A small optical sensor on a robot's gripper looks down to see whether a carton is there. This part hangs it on the gripper's bar. The datum is the middle line of the bar's front face.

- Bar: 40 mm high, with an 8.2 mm slot open along that line. Two M3 threads lie in its core, at ±7 mm on the line.
- Sensor: 22 mm wide, 24 mm high, 12 mm thick, 9 g, its middle 22 mm below the line. Two M3 screws pass through it at ±7 mm, 26 mm below the line, and come 4 mm out of its back.
- Its cable leaves upward from the middle of its top.
- Cartons touch the cups 55 mm below the line.
- Knocks from cartons are likely.
- 1,000 a year.

Both pairs of holes lie in parallel planes, so a flat plate does it and nothing needs bending. The sensor weighs only 9 g. Knocks decide the thickness: 3 mm of mild steel stays straight, and it gives the sensor's M3 screws six turns of thread, so no loose nuts are needed behind it.

The plate is 26 × 38 mm, which leaves 6 mm from every hole's centre to the edge. At the top it lies across the slot and rests on both of its lips, so the screws into the core do not pull it in. The lower threads are 6 mm below the bar's edge, so the sensor's screws can stick out behind the plate. The plate ends 23 mm above the cartons.

It is laser-cut with 3 mm corners. The upper holes are drilled to 3.4 mm and the lower ones tapped, in a jig. Tumbling dulls the edges and blackening slows rust.

CAD program (CadQuery, mm):

```python
"""Sensor bracket."""

import cadquery as cq

CLEAR = {2.5: 2.9, 3: 3.4, 4: 4.5, 5: 5.5, 6: 6.6, 8: 9, 10: 11}
BRACKET_T = 3
BRACKET_EDGE = 6
SENSOR_HOLES = 7
SENSOR_SCREW_DROP = 26
BRACKET_SCREWS, SENSOR_SCREWS = [[(side * SENSOR_HOLES, y) for side in (-1, 1)] for y in (0, -SENSOR_SCREW_DROP)]

plate = (
    cq.Workplane("XY")
    .center(0, -SENSOR_SCREW_DROP / 2)
    .rect(2 * (SENSOR_HOLES + BRACKET_EDGE), SENSOR_SCREW_DROP + 2 * BRACKET_EDGE)
    .extrude(BRACKET_T)
    .edges("|Z")
    .fillet(BRACKET_T)
)
bracket_holes = cq.Workplane("XY").pushPoints(BRACKET_SCREWS).circle(CLEAR[3] / 2).extrude(BRACKET_T)
sensor_holes = cq.Workplane("XY").pushPoints(SENSOR_SCREWS).circle(3 / 2).extrude(BRACKET_T)

result = plate.cut(bracket_holes).cut(sensor_holes)
```
